A welded arm keeps a rover's track tight: two parallel legs join a pivot tube of 38 mm outside diameter to a wheel axle of 28 mm, 464 mm away from centre to centre, and this is one leg. A 12 mm peg, on which the lifting springs push, passes through it 170 mm from the pivot. When the rover reverses at full pull with the arm 16 degrees above level, the track presses 490 N straight down on the axle end of each leg, while the spring lifts the peg with about 350 N. With the suspension fully closed the arm is held at about 41 degrees, and the track bends more sharply over its wheels: the same pull then presses about 520 N square to each leg at the axle, and the spring lifts with about 200 N. Four legs are needed, painted after welding and used in wet snow.

Bending governs, and it peaks beside the pivot tube: 490 × cos 16° × 0.445 m less 350 × 0.151 m leaves about 157 Nm at 16 degrees, and 520 × 0.445 m less 200 × 0.151 m leaves about 201 Nm with the suspension closed. Square tube of 25 × 25 × 2 has a section modulus near 1,200 mm³, so the stress is about 130 MPa in the first case and 170 MPa in the second. Plain S235, which yields at 235 MPa, is enough, and it welds easily.

The leg is sawn from stock and coped at both ends, with a radius of 19 mm for the pivot tube and 14 mm for the axle. The saddles set the centre distance in the weld jig and let the weld run all round.

A 12.2 mm hole through the tube's neutral height takes the peg, where it costs little strength. Welding closes both ends, so a 4 mm hole at mid-length lets hot gas escape. The leg slopes down to the pivot, so melt water that gets in through an open vent can't run out, rusts the bare inside and may split the tube as it freezes. The hole goes through both side walls, and both mouths are therefore stopped with silicone sealant after painting, once the tube is dry inside.

CAD program (CadQuery, mm):

```python
"""Tension leg."""

import math
import cadquery as cq

ARM_D = 38
LEG = 25
LEG_WALL = 2
AXLE_D = 28
TENSION_L = 464
PEG_R = 170
PEG_D = 12


def box_section(plane, width, height, wall, length):
    outer = plane.rect(width, height).extrude(length).edges("|X").fillet(2 * wall)
    inner = plane.rect(width - 2 * wall, height - 2 * wall).extrude(length).edges("|X").fillet(wall)
    return outer.cut(inner)


def cope_land(d):
    """How far from a tube's axis a leg that is coped to it is sawn off."""
    return math.ceil(math.sqrt(d * d - LEG * LEG) / 2 + 0.5)


def coped_leg(length, far_d, holes):
    start = cq.Workplane("YZ", origin=(cope_land(ARM_D), 0, 0))
    leg = box_section(start, LEG, LEG, LEG_WALL, length - cope_land(ARM_D) - cope_land(far_d))
    for x, d in ((0, ARM_D), (length, far_d), *holes):
        leg = leg.cut(cq.Workplane("XY").center(x, 0).circle(d / 2).extrude(LEG, both=True))
    return leg


TENSION_HOLES = [(PEG_R, PEG_D + 0.2), (TENSION_L / 2, 4)]  # for the peg, and a weld vent: both its mouths are sealed with silicone after painting


def make_tension_leg():
    return coped_leg(TENSION_L, AXLE_D, TENSION_HOLES)


result = make_tension_leg()
```
